We need the running surface for a large rotary lip seal at a robot joint. The seal is 165 × 185 × 8 mm and keeps grease in the main bearings. It sits in the housing on one side of the joint.

The surface goes on a machined spigot of the other link, 159.08 mm in diameter and 13 mm long, which ends at a shoulder. Measured from that shoulder, the seal occupies 2 to 10 mm and its lip touches between 6.8 and 8.4 mm. Axial tolerances add up to ±0.5 mm. At assembly the seal arrives over the spigot's free end, its lip 0.15 mm tight on the radius.

One link is cast iron, another aluminium. The joint swings at up to 185°/s, and the outer side meets damp workshop air. It must never turn or creep on its spigot. Quantity: 600 a year.

A lip that swings over the same band for years wears a groove in soft metal, and damp air would rust plain steel. So this is a ring of stainless 420, turned from tube, hardened and ground to 165 mm outside.

The bore is 159 mm, which leaves a 3 mm wall and 0.08 mm of interference on the spigot. Hoop stress at room temperature is at most 0.08 / 159 × 200,000 = 101 MPa, low for hardened steel. No screw or key is needed.

The ring is 13 mm long and rests against the shoulder. Over its last 2.4 mm it falls 1.3 mm in radius, to 162.4 mm diameter. That is well below the relaxed lip, so the seal slides on without folding. The full cylinder ends at 10.6 mm, 2.2 mm past the lip, which covers the ±0.5 mm stack. The bore has 0.5 mm chamfers at both ends, to start the press fit.

CAD program (CadQuery, mm):

```python
"""Main seal track."""

import cadquery as cq

LEAD = 0.5
SEAL_WIDTH = 8
TRACK = dict(wall=3, grip=0.08, lead=(1.3, 2.4))  # a hard, plunge-ground ring with a lead-in for the lip

seal = (165, 185)  # bore, outside
mouth = 11  # where the housing begins
track_bore = seal[0] - 2 * TRACK["wall"]
# Where the ring on which the main seal runs begins and ends. Its lead-in lies wholly beyond the seal.
track = mouth - 2, mouth + SEAL_WIDTH + 3

r, bore_r, width = seal[0] / 2, track_bore / 2, track[1] - track[0]
inward, lead = TRACK["lead"]

result = (
    cq.Workplane("XZ")
    .polyline([
        (r, 0), (r, width - lead), (r - inward, width),
        (bore_r + LEAD, width), (bore_r, width - LEAD), (bore_r, LEAD), (bore_r + LEAD, 0),
    ])
    .close()
    .revolve(360, (0, 0, 0), (0, 1, 0))
)
```
